Between the floor and the cover of a drone's battery bay, both 2 mm thick and 122 mm apart, six uprights keep the distance and hold the two together. Each takes an M4 x 10 screw at either end, and the bay's wall passes 6 mm from its axis. In a hard landing the packs push the cover up with 118 N in all; the bay is used outdoors, and 1,200 uprights are wanted each year.

Even if one upright took the whole 118 N, it would hardly notice: the stress in a 10 mm bar, beside its M4 thread, is 1.8 MPa. The diameter follows from the ends instead. A 10 mm face gives the thin sheets a broad seat and leaves 3 mm of metal round an M4 thread, and the post still stands 1 mm clear of the wall.

I make it from 6061 round bar, faced to 122 mm so that the cover lies flat on all six. Each end has an M4 thread 10 mm deep. The screw loses 2 mm in the sheet, so it enters 8 mm and never bottoms. A 0.3 mm chamfer takes the sharp edge off. Both ends are the same, so the post can't be fitted upside down.

The part in build123d (millimetres):

```python
"""Bay post."""

from build123d import *

TAP_DRILL = {3: 2.5, 4: 3.3, 6: 5}
BAY_H = 122
POST_OUTSIDE = 10
POST_TAP = 10


def turned(profile, axis=Axis.Z):
    """A solid of revolution from (radius, height) corners."""
    with BuildPart() as part:
        with BuildSketch(Plane.XZ):
            Polygon(*(profile if axis == Axis.Z else [(h, r) for r, h in profile]), align=None)
        revolve(axis=axis)
    return part.part


def drilled(at, along, d, depth, core=None):
    """A blind hole with its drill point; with core, a thread of diameter d over depth and the tap drill beyond it."""
    r, deep = (core / 2, depth + 2) if core else (d / 2, depth)
    steps = [(d / 2, depth), (r, depth)] if core else []
    return Plane(at, z_dir=along).location * turned([(0, 0), (d / 2, 0), *steps, (r, deep), (0, deep + 0.6 * r)])


d = POST_OUTSIDE
length = BAY_H
thread = 4
depth = POST_TAP

blank = turned([(0, 0), (d / 2 - 0.3, 0), (d / 2, 0.3), (d / 2, length - 0.3), (d / 2 - 0.3, length), (0, length)])
taps = [drilled((0, 0, z), (0, 0, way), thread, depth, TAP_DRILL[thread]) for z, way in ((0, 1), (length, -1))]
with BuildPart() as part:
    add(blank)
    add(taps, mode=Mode.SUBTRACT)

result = part.part
```
